We need 200 a year of the piece that holds a stepper motor beyond the end of an aluminium rail and keeps its shaft square to the belt.

Datum: the motor's axis, x toward the rail, y up.
- Motor: NEMA 23, pilot 38.1 x 1.6 mm, four M5 screws on a 47.14 mm square, flange 56.4 mm square. Some users fit a NEMA 17 motor with M3 screws on a 31 mm square.
- Rail: its end is at x = 31.5. Its side face, against which this piece lies, has slots along x at y = 0 and y = -20 for M5 tee nuts.
- The piece must find its distance and angle from the rail's sawn end without a jig.
- Belt pull: up to 210 N toward the rail, 10 mm in front of that side face.
- A carriage plate, 3 mm thick with its underside at y = 12.5, must stop against the piece before its wheels do. These start 2 mm behind its edge.
- Reach along the rail: 45 mm at most.

Everything lies in one plane, so a 3 mm 6061-T6 plate is laser-cut, 98.5 x 60 mm, and black anodised.

A 38.6 mm hole clears the pilot, with 5.5 mm holes for the motor's screws. Diagonal notches 3.2 mm wide run out from the large hole to take the M3 screws of the smaller motor.

Two holes at x = 30, y = -8 and 8 are reamed to 2.98 mm for pressed 3 mm pins. The pins' edges lie at x = 31.5 and butt on the rail's end, so they set distance and angle and take the belt's pull. Small countersinks start them.

Five slots, 25 x 5.5 mm at 10 mm pitch, run along the rail; those at y = 0 and -20 are used. They leave 32.5 mm of metal. At 210 N x 11.5 mm that section sees 6 x 2415 / (32.5 x 9) = 50 MPa, far below yield.

The plate reaches 37 mm along the rail and up to y = 30, so its straight edge meets the carriage plate squarely.

The model, in CadQuery:

```python
"""Motor plate. Origin on the motor's axis."""

import math
import cadquery as cq

PLATE_T, PLATE_CORNER = 3, 3
M5_HOLE = 5.5
GRID = 10
MOTOR_X = -31.5  # the motor's axis, beyond the rail's end
MOTOR_PLATE_HEIGHT, MOTOR_PLATE_REACH = 60, 37
MOTOR_SLOTS, MOTOR_SLOT_LENGTH, MOTOR_SLOT_X = 5, 25, 18.5
PILOT_HOLE = 38.6  # clears the NEMA 23 pilot
NEMA17_HOLES, NEMA17_NOTCH = 31, 3.2  # notches for the screws of the smaller NEMA 17 frame
PIN_D = 3
PIN_SPACING = 16
PIN_HOLE, PIN_MOUTH = PIN_D - 0.02, 3.6  # reamed for a press fit
MOTOR_HOLES = 47.14
MOTOR_PINS = [(-MOTOR_X - PIN_D / 2, s * PIN_SPACING / 2) for s in (-1, 1)]

plate = (
    cq.Workplane("XY", origin=(-MOTOR_PLATE_HEIGHT / 2, 0, 0))
    .box(
        MOTOR_PLATE_HEIGHT / 2 - MOTOR_X + MOTOR_PLATE_REACH,
        MOTOR_PLATE_HEIGHT,
        PLATE_T,
        centered=(False, True, False),
    )
    .edges("|Z")
    .fillet(PLATE_CORNER)
    .faces(">Z")
    .workplane(origin=(0, 0, 0))
    .hole(PILOT_HOLE)
)
for turn in (45, -45):
    plate = (
        plate.pushPoints([(0, 0)])
        .slot2D(NEMA17_HOLES * math.sqrt(2) + NEMA17_NOTCH, NEMA17_NOTCH, turn)
        .cutThruAll()
    )
plate = (
    plate.rarray(MOTOR_HOLES, MOTOR_HOLES, 2, 2)
    .hole(M5_HOLE)
    .pushPoints([(MOTOR_SLOT_X - MOTOR_X, (i - (MOTOR_SLOTS - 1) / 2) * GRID) for i in range(MOTOR_SLOTS)])
    .slot2D(MOTOR_SLOT_LENGTH, M5_HOLE)
    .cutThruAll()
    .pushPoints(MOTOR_PINS)
    .cskHole(PIN_HOLE, PIN_MOUTH, 90)
)

result = plate
```
